One person must be able to lift this side cover off a battery-powered lifting machine, yet reach a battery switch and a charging socket without removing it. It fills the left half, from deck to centre plane, between a front hood and a tail cover 522 mm behind it, over ribs, the front one of which reaches 50 mm behind the hood's edge, and its outer face must stand 542 mm out at the deck, 516 out at 495 high and 400 out at 651 high, then level. Behind the hood's edge, these two (66 mm across, 90 apart one above the other) centre 112 mm back and 227 above the deck, and four hoses and a cable leave through the roof up to 182 mm from the centre, beside a tower; M6 screws hold it 490 mm back, at heights of 100 and 400 and on the roof 260 mm out; at the front a strap, screwed on through the hood, laps 15 mm past the hood's edge and holds it down. It stands in the rain, 30 a year.

Flat faces and parallel bends make this a brake job: one sheet, laser cut, with two bends and no tool of its own. In 3.4 mm aluminium 5052 it weighs about 4.2 kg; the same sheet in steel would weigh about 12, awkward for one person at roof height. The alloy bends well and stands rain under its powder coat.

The door is 506 mm long and starts 2 mm behind the hood, which leaves about 15 mm before the tail cover. Its outside corners have a 20 mm radius.

A window of 140 x 188 mm frames the switch and the socket, with 37 mm for fingers at the rear and 29 at the front, where the rib stands 8 mm into it. In the roof, a notch reaches 190 mm from the centre and 328 mm back, with a 40 mm corner. It lets the hoses out and lets the door pass the tower as it is lifted off. As drawn, though, one person can't lift it off alone: the tail cover's handles reach 21 mm over the door's rear edge, so that cover has to come off first, and at nearly 25 kg it takes two. The handles must move from the tail cover's front to its roof. Three 8 mm holes take the M6 screws with room for adjustment.

The model, in FreeCAD:

```python
"""Left door. x runs outward from the centre plane, y up and z forward; the deck lies at y = 784.7 and the hood's edge at z = -290."""

import math
import FreeCAD as App
import Part
from FreeCAD import Vector

COVER = 3.42
T13 = 12.7
DECK_Z = 772
FLOOR = DECK_Z + T13
COVER_HALF = 542
LEAN = 3
COVER_R = 20
ROOF_Z, ROOF_HALF, SHOULDER = 1436, 400, (130, 175)
HOOD_END = 290
STRAP_YS = (275, 780)
STRAP_SCREW_ZS, STRAP_SCREW_X = (885, 1185), 260
DOOR_END, DOOR_WINDOW, DOOR_NOTCH = 798, (402, 1012, 140, 188), (190, 620)


def rim(corners):
    """Lines and arcs through the corners (x, y) or (x, y, radius)."""
    points, turns = [Vector(c[0], c[1], 0) for c in corners], []
    for k, (corner, here) in enumerate(zip(corners, points)):
        if len(corner) < 3 or not corner[2]:
            turns.append((here, None, here))
            continue
        back = (points[k - 1] - here).normalize()
        on = (points[(k + 1) % len(points)] - here).normalize()
        half = math.acos(back.dot(on)) / 2
        run = corner[2] / math.tan(half)
        middle = here + (back + on).normalize() * (corner[2] / math.sin(half) - corner[2])
        turns.append((here + back * run, middle, here + on * run))
    edges = []
    for k, (start, middle, end) in enumerate(turns):
        if middle is not None:
            edges.append(Part.Arc(start, middle, end).toShape())
        following = turns[(k + 1) % len(turns)][0]
        if (following - end).Length > 1e-6:
            edges.append(Part.LineSegment(end, following).toShape())
    return Part.Wire(edges)


def slab(corners, start, end):
    """A polygon whose corners may carry a radius, extruded from z = start to z = end."""
    face = Part.Face(rim(corners))
    face.translate(Vector(0, 0, start))
    return face.extrude(Vector(0, 0, end - start))


def beside(path, distance):
    """The corners of an open path, moved to its left."""
    points = [Vector(x, y, 0) for x, y in path]
    lefts = [Vector(0, 0, 1).cross(b - a).normalize() for a, b in zip(points, points[1:])]
    moved = [p + (a + b) * (distance / (1 + a.dot(b))) for p, a, b in zip(points, [lefts[0], *lefts], [*lefts, lefts[-1]])]
    return [(p.x, p.y) for p in moved]


def fold(path, thickness, radius):
    """The section of a bent sheet that lies to the left of path, which turns left at every bend."""
    bends = len(path) - 2
    under = [0, *[radius + thickness] * bends, 0]
    over = [0, *[radius] * bends, 0]
    return [(*p, r) for p, r in zip(path, under)] + [(*p, r) for p, r in zip(beside(path, thickness), over)][::-1]


def drill(d, start, end):
    return Part.makeCylinder(d / 2, (end - start).Length, start, end - start)


def flank(z):
    """The point of the covers' leaning side at that height."""
    return (COVER_HALF - (z - FLOOR) * math.tan(math.radians(LEAN)), z)


EAVE_Z = (ROOF_HALF + ROOF_Z * SHOULDER[0] / SHOULDER[1] - flank(0)[0]) / (SHOULDER[0] / SHOULDER[1] - math.tan(math.radians(LEAN)))


def arch(foot, end):
    """Half of the covers' section, from the height foot to the width end."""
    return [flank(foot), flank(EAVE_Z), (ROOF_HALF, ROOF_Z), (end, ROOF_Z)]


DOOR_PATH = arch(FLOOR + 0.2, 1)
OUTWARD = Vector(math.cos(math.radians(LEAN)), math.sin(math.radians(LEAN)), 0)


def flank_plane(z):
    """On the left side of a cover that is drawn across the robot (x outward, y up, z forward): its x runs rearward."""
    rearward = Vector(0, 0, -1)
    return App.Placement(Vector(*flank(z), 0), App.Rotation(rearward, OUTWARD.cross(rearward), OUTWARD, "ZXY"))


def strap_holes(d, *ys):
    """Through the side and the roof of a piece that is drawn across the robot."""
    holes = []
    for y in ys:
        for z in STRAP_SCREW_ZS:
            side = flank_plane(z)
            holes.append(drill(d, side.multVec(Vector(y, 0, 5)), side.multVec(Vector(y, 0, -15))))
        holes.append(drill(d, Vector(STRAP_SCREW_X, ROOF_Z + 5, -y), Vector(STRAP_SCREW_X, ROOF_Z - 15, -y)))
    return holes


def make_left_door():
    y, z, width, height = DOOR_WINDOW
    door = slab(fold(DOOR_PATH, COVER, COVER_R - COVER), -DOOR_END, -HOOD_END - 2)

    window = slab([
        (y - width / 2, -height / 2, 10),
        (y + width / 2, -height / 2, 10),
        (y + width / 2, height / 2, 10),
        (y - width / 2, height / 2, 10),
    ], -10, 10)
    window = window.transformed(flank_plane(z).toMatrix())

    notch = slab([(-10, 0), (DOOR_NOTCH[0], 0), (*DOOR_NOTCH, 40), (-10, DOOR_NOTCH[1])], -10, 10)
    roof = App.Placement(Vector(0, ROOF_Z, 0), App.Rotation(Vector(1, 0, 0), -90))
    notch = notch.transformed(roof.toMatrix())

    for tool in [window, notch, *strap_holes(8, STRAP_YS[1])]:
        door = door.cut(tool)
    return door


result = make_left_door()
Part.show(result)
```
